The user of a caliper turns this by hand to hold a reading. Datum: y = 0 on the beam's centreline, z = 0 on its back.

1. It threads M2.5 through a steel rail from y 9 to 13.5, its axis along y at z 1.6.
2. It presses a 0.5 mm bronze leaf flat on the beam's edge at y 8.
3. Finger torque is up to 0.15 N m. The slider must then hold 20 N; assume a friction of 0.17 on both edges of the beam.
4. It must always clamp before its head meets the rail.
5. A housing wall stands at y 14, above z 3.5. The caliper lies on a surface at z -2.2, which the head may not touch.
6. Nothing may reach past y 29.
7. Oily fingers need grip, and sweat must not rust it.

We need 50,000 a year.

Two limits shape the head. The surface at z = -2.2 allows a radius of 3.8 mm about the axis, and the head is 6.5 mm across. That leaves 0.55 mm, and it is needed: a loose M2.5 thread has about 0.1 mm of play, and over 4.5 mm of rail this lets the head's outer end sag by 0.25 mm, or 0.47 mm at worst. A head 7.5 mm across would have only 0.05 mm, and would sag onto the surface. The head begins at y = 16, which leaves 2 mm to the housing and 2.5 mm to the rail when clamped, so the tip always seats first. It is 6.5 mm long, enough for two fingertips.

For grip it has 12 flutes, 0.4 mm deep, and 0.6 mm chamfers. The ridges between the flutes are 0.4 mm wide; 14 flutes would leave only 0.2 mm, sharp to the fingers. 304 stainless resists sweat. The head is 2.6 times as wide as the shank and as long as it is wide, too much for cold heading, so the screw is turned; the thread is rolled and the flutes are milled afterwards.

The shank is 7.5 mm long with a chamfered tip. It engages the rail over 4.5 mm, ten turns. Full torque gives 0.15/(0.2 x 0.0025) = 300 N on the leaf, which holds 2 x 0.17 x 300 = 102 N. A weak grip with a third of that torque still holds 34 N.

CAD program (OpenSCAD, mm):

```openscad
// Locking screw. Its axis is z here and y in the brief: z = 0 is the head's inner face, at the brief's y = 16, and the head points to +z.

$fn = 96;

BEAM_W = 16;
EDGE = BEAM_W / 2;
GIB_T = 0.5;
KNOB_D = 6.5;
KNOB_L = 6.5;  // clears the surface below even when it sags in a loose thread
KNOB_Y = 16;
KNOB_CHAMFER = 0.6;
FLUTES = 12;
FLUTE_D = 1.5;
FLUTE_DEPTH = 0.4;
FLUTE_CIRCLE = KNOB_D / 2 - FLUTE_DEPTH + FLUTE_D / 2;
LOCK_D = 2.5;
LOCK_L = KNOB_Y - EDGE - GIB_T;
LOCK_CHAMFER = 0.3;
eps = 0.01;

module knob() {
    hull() {
        cylinder(d = KNOB_D - 2 * KNOB_CHAMFER, h = KNOB_L);
        translate([0, 0, KNOB_CHAMFER])
            cylinder(d = KNOB_D, h = KNOB_L - 2 * KNOB_CHAMFER);
    }
}

module flutes() {
    for (i = [0 : FLUTES - 1])
        rotate([0, 0, (i + 0.5) * 360 / FLUTES])
            translate([FLUTE_CIRCLE, 0, -eps])
                cylinder(d = FLUTE_D, h = KNOB_L + 2 * eps);
}

module lock() {
    translate([0, 0, -LOCK_L]) {
        cylinder(d1 = LOCK_D - 2 * LOCK_CHAMFER, d2 = LOCK_D, h = LOCK_CHAMFER);
        translate([0, 0, LOCK_CHAMFER])
            cylinder(d = LOCK_D, h = LOCK_L - LOCK_CHAMFER + eps);
    }
}

module screw() {
    difference() {
        knob();
        flutes();
    }
    lock();
}

screw();
```
